Two arm roots lie side by side in a quadcopter's nose, with a 14 mm gap between them. One part has to tie them together from above and carry the control radio. Datum: centre of the radio, x along the aircraft.

- Arm bolts: M3, at (±8, ±16), with nuts 5.5 mm across flats on top.
- Radio: 24 mm in x, 22 mm in y, 8 g, flat base, M3 threads at (±7, 0). Its screws come from below, and their 5.7 mm heads lie in the gap.
- Load: the clamp of the four bolts. Plates above and below the arms take most of the rotors' bending.
- A standoff 5 mm across stands at (−13.3, ±27), another at (26.5, ±25).
- Dry outdoor use.
- 20,000 a year.

A flat bridge does the whole job, so at 20,000 a year I stamp it in one piece from 2 mm 7075-T6 strip, then tumble and anodise it.

It measures 26 × 42 mm. That puts 5 mm from each bolt's centre to the nearest edges. A nut is 6.4 mm across its corners, so it sits wholly on metal with 1.8 mm to spare. The same 1.8 mm remains between the nuts and the radio's sides.

All six holes are plain, 3.2 mm across. This alloy is too hard for self-clinching nuts, so loose nuts go on the arm bolts, while the radio brings its own threads. Corners have a 4 mm radius.

The model, in build123d:

```python
"""Front clamp plate. Ties the front arms' roots together and carries the radio.
x runs from the aircraft's origin, with the nose toward -x: the radio's centre, the brief's datum, is at x = -97, y = 0. The underside lies on z = 0"""

import math
from build123d import *

FRONT = -1
RIGHT = 1
LEFT = -1
CLAMP_T = 2
M3_HOLE = 3.2
WALL = 1.5
SEAM = 0.4
SNUG = 0.1


def both(points):
    """Each point on the right and on the left."""
    return [(p[0], side * p[1]) for p in points for side in (RIGHT, LEFT)]


def whole(half):
    """The right half of an outline, from the tail to the nose, with its mirror image."""
    return [*half, *[(p[0], -p[1], *p[2:]) for p in reversed(half)]]


TRAY_GAP = 10.5
CLAMP_BOLTS = [(-105, 16), (-89, 16)]
POWER_X = 75
POWER_BOLTS = [(POWER_X - 9, 15), (POWER_X, 32)]  # they clamp the rear arms and carry the power board
RADIO_X = -97
RADIO_SCREWS = [(RADIO_X + k * 7, 0) for k in (-1, 1)]
POWER_PAD = (-10.5, 5.5)
LUG_L = 9
LUG_X = POWER_X + POWER_PAD[0]
TRAY_REAR = LUG_X + LUG_L / 2 + 2 * SNUG + WALL


def corners(points):
    """For each corner (x, y, radius) of an outline: its point, its radius, the ways in and out, and the angle that it turns."""
    at = [Vector(p[0], p[1]) for p in points]
    for k, p in enumerate(points):
        come, go = (at[k] - at[k - 1]).normalized(), (at[(k + 1) % len(at)] - at[k]).normalized()
        yield at[k], p[2] if len(p) > 2 else 0, come, go, math.atan2(come.cross(go).Z, come.dot(go))


def outline(points):
    """The face inside corners (x, y) or (x, y, radius), looking up."""
    bends = []
    for at, r, come, go, turn in corners(points):
        leg = r * math.tan(abs(turn) / 2)
        crown = at + (go - come).normalized() * (r / math.cos(turn / 2) - r) if r else None
        bends.append((at - come * leg, crown, at + go * leg))
    edges = []
    for (a, crown, b), (c, _, _) in zip(bends, bends[1:] + bends[:1]):
        if crown is not None:
            edges.append(Edge.make_three_point_arc(a, crown, b))
        edges.append(Edge.make_line(b, c))
    face = Face(Wire(edges))
    return face if face.normal_at().Z > 0 else -face


def oblong(x0, y0, x1, y1, r=0):
    return [(x0, y0, r), (x1, y0, r), (x1, y1, r), (x0, y1, r)]


NUT_LAND = POWER_BOLTS[0][1] - TRAY_GAP  # from a nut's middle to the edge, on the rear arms' plate only


def clamp_plan(end):
    """A clamp plate's outline and its holes, as (diameter, places). FRONT gives this part; the second outline is the rear arms' plate, which is not built here."""
    if end == FRONT:
        return oblong(RADIO_X - 13, -21, RADIO_X + 13, 21, 4), [(M3_HOLE, [*both(CLAMP_BOLTS), *RADIO_SCREWS])]
    (x0, y0), (x1, y1), a = *POWER_BOLTS, NUT_LAND
    return whole([(x1 + a, y1 + a, 4), (x1 - a, y1 + a, 4), (x1 - a, y0 + a, 2), (x0 - a, y0 + a, 4), (x0 - a, y0 - a, 4), (TRAY_REAR + SEAM, y0 - a, 1)]), [(M3_HOLE, both(POWER_BOLTS))]


def flat_piece(points, holes, thick):
    with BuildPart() as part:
        with BuildSketch():
            add(outline(points))
            for d, places in holes:
                with Locations(places):
                    Circle(d / 2, mode=Mode.SUBTRACT)
        extrude(amount=thick)
    return part.part


result = flat_piece(*clamp_plan(FRONT), CLAMP_T)
```
